This is the nodding part of a robot's wrist: it hangs between two cheeks and contains the gears that turn the tool. Let z be the tilt axis and x the tool axis, crossing at 0. A reducer turns the part from z = 57 (pilot Ø80, eight M8 threads on Ø46 in the reducer). A trunnion bolts on at z = −55 (pilot Ø62, six M4 on Ø71). Towards the tool, a gear ring and bearing carrier of Ø85 seat at x = 50 with twelve M4 on Ø75, and the output housing at x = 70 with eight M4 on Ø94. A 12 × 24 × 6 bearing ends the tool's shaft at x = −44. The lower cheek and the reducer's case leave z = −58 to 60, and the fork leaves 82 mm behind the axis. For setting zero, the upper cheek (from z = 80) and the tool flange each have a 5 mm gauge slot on the +y side, and this part needs a slot to match each. It holds grease, sees 53 N m at rest and 213 at peak, and every gram loads the arm. 1,000 a year.

Weight at the wrist counts at every joint behind it, so the housing is aluminium. Two crossing barrels with a common hollow suit a sand casting in A356 with one core; milling them from solid would waste most of the block.

The reducer's threads face the housing, so its screws must go in from inside. One Ø62 bore solves this: it enters at the trunnion's side, runs 98 mm up to z = 43 and leaves a flat floor for the eight M8 heads. The same bore centres the trunnion.

The barrel on the tool axis has a radius of 53.5 mm round a room of 41, so its 12.5 mm wall has space for threads and seats. The Ø85 nose bore and the small tail bearing's seat lie on one line. That seat leaves 0.5 mm behind the bearing, which can float as the shaft warms. A plugged port lets grease in.

The part in CadQuery (millimetres):

```python
"""Tilt housing: z is the tilt axis (J5), x the tool axis (J6)."""

import cadquery as cq

GAUGE = 5  # at an axis's zero a blade of this width passes a pair of slots, one in this part and one in its neighbour
LEAD = 0.5
END_FLOAT = 0.5  # behind the outer ring of a floating bearing
PITCH = {4: 0.7, 8: 1.25}
CLEAR = {8: 9}
BEARING_6901 = (12, 24, 6)
J5_UNIT_OUT = 80
TILT_R, TILT_BACK, TILT_NOSE, TILT_BARREL_R, TILT_TOP, TILT_BOTTOM = 53.5, -57, 70, 67, 59, -55
TILT_AXIS, TOOL_AXIS = (0, 1), (1, 0)  # in the XZ plane


def spin(profile, axis, corner=None, radius=0):
    """Revolves a profile of (x, z) about an axis through the origin; one corner can be rounded."""
    sketch = cq.Sketch().polygon([*profile, profile[0]])
    if corner:
        sketch = sketch.vertices(cq.selectors.NearestToPointSelector((*corner, 0))).fillet(radius).reset()
    return cq.Workplane("XZ").placeSketch(sketch).revolve(360, (0, 0), axis)


def blend(body, feature, radius):
    """Joins a feature to the body and fillets the corner where they meet."""

    def on_both(edge):
        middle = cq.Vertex.makeVertex(*edge.positionAt(0.5).toTuple())
        return all(middle.distance(solid.val()) < 0.01 for solid in (body, feature))

    return body.union(feature).edges().filter(on_both).fillet(radius)


def tapped(holes, d, depth):
    """Threads at the points of a workplane; the drill goes two pitches deeper."""
    thread = holes.circle(d / 2).extrude(-depth)
    drill = holes.circle((d - PITCH[d]) / 2).extrude(-depth - 2 * PITCH[d])
    return thread.union(drill)


def tilt_housing_skin():
    body = spin(
        [(TILT_BACK - 4, 0), (TILT_BACK, TILT_R), (TILT_NOSE + 2, TILT_R), (TILT_NOSE + 4, 0)],
        TOOL_AXIS,
        corner=(TILT_BACK, TILT_R),
        radius=6,
    )
    barrel = spin(
        [(0, 16), (30, 16), (TILT_BARREL_R, 26), (TILT_BARREL_R, TILT_TOP + 2), (0, TILT_TOP + 4)],
        TILT_AXIS,
        corner=(TILT_BARREL_R, 26),
        radius=9,
    )
    column = spin([(0, 0), (0, TILT_BOTTOM - 4), (44, TILT_BOTTOM - 2), (44, 0)], TILT_AXIS)
    return blend(blend(body, barrel, 4), column, 6)


def tilt_housing_rooms():
    room = (
        cq.Workplane("XY")
        .moveTo(-37, 0)
        .lineTo(-37, 35)
        .tangentArcPoint((-31, 41), relative=False)
        .lineTo(30, 41)
        .tangentArcPoint((34, 37), relative=False)
        .lineTo(34, 31.5)
        .lineTo(53, 31.5)
        .lineTo(53, 39.5)
        .lineTo(TILT_NOSE + 5, 39.5)
        .lineTo(TILT_NOSE + 5, 0)
        .close()
        .revolve(360, (0, 0), (1, 0))
    )
    return room.union(cq.Workplane("XY").circle(28).extrude(TILT_BOTTOM - 5))


tilt = tilt_housing_skin().cut(tilt_housing_rooms())

# milled faces
tilt = (
    tilt.cut(cq.Workplane("XY", origin=(0, 0, TILT_TOP)).circle(71).extrude(6))
    .cut(cq.Workplane("XY", origin=(0, 0, TILT_BOTTOM)).circle(48).extrude(-6))
    .cut(cq.Workplane("YZ", origin=(TILT_NOSE, 0, 0)).circle(56.5).extrude(6))
)

# J5: output seat and bolts, trunnion seat and taps
r = J5_UNIT_OUT / 2
output_seat = spin([(0, TILT_TOP), (r + LEAD, TILT_TOP), (r, TILT_TOP - LEAD), (r, TILT_TOP - 2), (0, TILT_TOP - 2)], TILT_AXIS)
trunnion_seat = spin(
    [(0, TILT_BOTTOM), (31 + LEAD, TILT_BOTTOM), (31, TILT_BOTTOM + LEAD), (31, TILT_BOTTOM + 98), (0, TILT_BOTTOM + 98)],
    TILT_AXIS,
)
output_bolts = (
    cq.Workplane("XY", origin=(0, 0, TILT_TOP - 2)).polarArray(46 / 2, 22.5, 360, 8).circle(CLEAR[8] / 2).extrude(-14)
)
trunnion_spots = cq.Workplane(cq.Plane((0, 0, TILT_BOTTOM), (1, 0, 0), (0, 0, -1))).polarArray(71 / 2, 30, 360, 6)
tilt = tilt.cut(output_seat).cut(trunnion_seat).cut(output_bolts).cut(tapped(trunnion_spots, 4, 11))

# J6: nose seat, tail bearing seat and taps
nose_seat = spin(
    [(TILT_NOSE, 0), (TILT_NOSE, 42.5 + LEAD), (TILT_NOSE - LEAD, 42.5), (TILT_NOSE - 20, 42.5), (TILT_NOSE - 20, 0)],
    TOOL_AXIS,
)
r = BEARING_6901[1] / 2
tail_seat = spin(
    [
        (-37, 0),
        (-37, r + 1),
        (-38, r),
        (-44 - END_FLOAT, r),
        (-44 - END_FLOAT, 10),
        (-45 - END_FLOAT, 10),
        (-45 - END_FLOAT, 0),
    ],
    TOOL_AXIS,
)
spline_spots = cq.Workplane("YZ", origin=(TILT_NOSE - 20, 0, 0)).polarArray(75 / 2, 0, 360, 12)
housing_spots = cq.Workplane("YZ", origin=(TILT_NOSE, 0, 0)).polarArray(94 / 2, 22.5, 360, 8)
tilt = tilt.cut(nose_seat).cut(tail_seat).cut(tapped(spline_spots, 4, 10)).cut(tapped(housing_spots, 4, 10))

# port and duct
port = cq.Plane((0, TILT_BARREL_R, 39), (1, 0, 0), (0, 1, 0))
tilt = (
    tilt.cut(cq.Workplane(port).workplane(offset=1).circle(7.5).extrude(-4))
    .cut(tapped(cq.Workplane(port), 8, 13))
    .cut(cq.Workplane(port).circle(6.75 / 2).extrude(-38))
)

# zero slots of J5 and J6
for plane in (
    cq.Plane((0, TILT_BARREL_R, TILT_TOP), (0, 0, 1), (0, 1, 0)),
    cq.Plane((TILT_NOSE, TILT_R, 0), (1, 0, 0), (0, 1, 0)),
):
    tilt = tilt.cut(cq.Workplane(plane).workplane(offset=1).slot2D(18, GAUGE).extrude(-3))

result = tilt
```
